- Supports a quadcopter's circuit board at one of three points and keeps rotor vibration from its motion sensor.
- Heights from the pad that it stands on.
- Post through its middle: 2.9 mm at the foot, 2.8 mm at the top, 3.8 mm high.
- Above: a canopy foot at 3.8, screwed down hard on the post.
- Board: 1.0 mm thick with a 3.6 mm hole, to be held midway, from 1.4 to 2.4, touching neither pad nor foot.
- Load: the board and its modules weigh about 3.4 g over three points. Vibration is about 420 Hz in a hover and 900 Hz at full throttle; there are also crash shocks.
- Fitted by hand. 180,000 a year.

Soft support in every direction, in a part pushed in by hand, points to a grooved silicone ring. It is pressed in a mould that parts at the upper flange; the lower flange is soft enough to strip out.

The groove is 1.0 mm high and 3.6 mm in diameter, matching the board and its hole. Flanges of 4.5 mm overlap the hole's edge by 0.45 mm all round, enough to hold the board yet small enough to squeeze through. Their outer rims are rounded by 0.5 mm.

Free height is 4.2 mm in a space of 3.8 mm. The 0.2 mm squeeze at each end stops rattle, and the equal flanges keep the board midway.

The 2.7 mm bore stretches slightly on the post, so there is no play sideways. That leaves about 0.37 mm of rubber between post and board. How well it isolates at 420 Hz depends on the silicone's hardness and must be tested.

CAD program (build123d, mm):

```python
"""Grommet."""

from build123d import *

PAD_TOP = 11.4
POST_TOP = 15.2
BOARD_T = 1
BOARD_HOLE = 3.6
GROMMET_D, GROMMET_BORE = 4.5, 2.7
GROMMET_SQUEEZE = 0.2  # at each end, between the post's pad and the canopy's foot
GROMMET_HEIGHT = POST_TOP - PAD_TOP + 2 * GROMMET_SQUEEZE


def turned(profile):
    """A section for revolving about z, from (radius, height) corners."""
    with BuildSketch(Plane.XZ, mode=Mode.PRIVATE) as section:
        with BuildLine():
            Polyline(*profile, close=True)
        make_face()
    return section.sketch


r, waist, height = GROMMET_D / 2, BOARD_HOLE / 2, GROMMET_HEIGHT
low, high = (height - BOARD_T) / 2, (height + BOARD_T) / 2
with BuildPart() as grommet:
    revolve(turned([(GROMMET_BORE / 2, 0), (r, 0), (r, low), (waist, low), (waist, high), (r, high), (r, height), (GROMMET_BORE / 2, height)]), Axis.Z)
    fillet([e for e in grommet.edges().filter_by(GeomType.CIRCLE) if e.radius > waist + 0.1 and not low - 0.1 < e.center().Z < high + 0.1], 0.5)

result = grommet.part
```
